A column of a benchtop robot is bolted to the outside of an aluminium base profile, and this part takes the screws inside the profile's T-slot. The slot is 6.4 mm wide at its mouth, with lips 2.5 mm thick, and inside it is 11 mm wide and 6.1 mm deep; it is open only at the profile's rear end, and three M6 screws enter it 33, 68 and 103 mm from that end, with their tips 8 mm in from the outer face. Each screw is tightened to about 4 kN, the robot stands indoors, and 800 are needed a year.

Three loose nuts would have to be lined up blind behind the column. One bar with three threads needs only to be pushed in until it is flush with the profile's end, and then every thread is in place. The bar is 136 mm long, so that its threads lie 33, 68 and 103 mm from either end and it fits either way round. With 2 mm more at one end, all three threads of a bar turned end for end would be 2 mm off, and the screws would miss them.

It is sawn from 10 × 5 mm flat steel, drilled and tapped, and zinc plated. In the slot that leaves 1 mm of play in width and 1.1 in depth. Five millimetres of thread carry 4,000 / (π × 6 × 5 × 0.75) = 57 N/mm², which suits mild steel. The screw's tip comes 0.5 mm through and stays 0.6 mm off the slot's floor.

The bar bears on 1.8 mm of each lip. Spread over its 136 mm, 12 kN makes 25 N/mm² on the soft aluminium. Single nuts 10 mm long would press with 111.

CAD program (CadQuery, mm):

```python
"""Slot nut. A bar for three screws. Pushed in flush with the base's back, it has its threads behind the column's holes.

x runs along the profile, whose rear end is at x = 508; the face at z = 0 bears on the slot's lips.
"""

import cadquery as cq

BASE_BACK = 508
SLOT_NUT_FROM = 372  # 33 from the first thread, as the base's back is from the last: the bar fits either way round
SLOT_NUT = (10, 5)
COLUMN_BOLT_Y = (405, 440, 475)

width, thick = SLOT_NUT
bar = (
    cq.Workplane("XY")
    .moveTo((SLOT_NUT_FROM + BASE_BACK) / 2, 0)
    .rect(BASE_BACK - SLOT_NUT_FROM, width)
    .extrude(-thick)
    .cut(
        cq.Workplane("XY")
        .pushPoints([(y, 0) for y in COLUMN_BOLT_Y])
        .circle(6 / 2)
        .extrude(-thick)
    )
)

result = bar
```
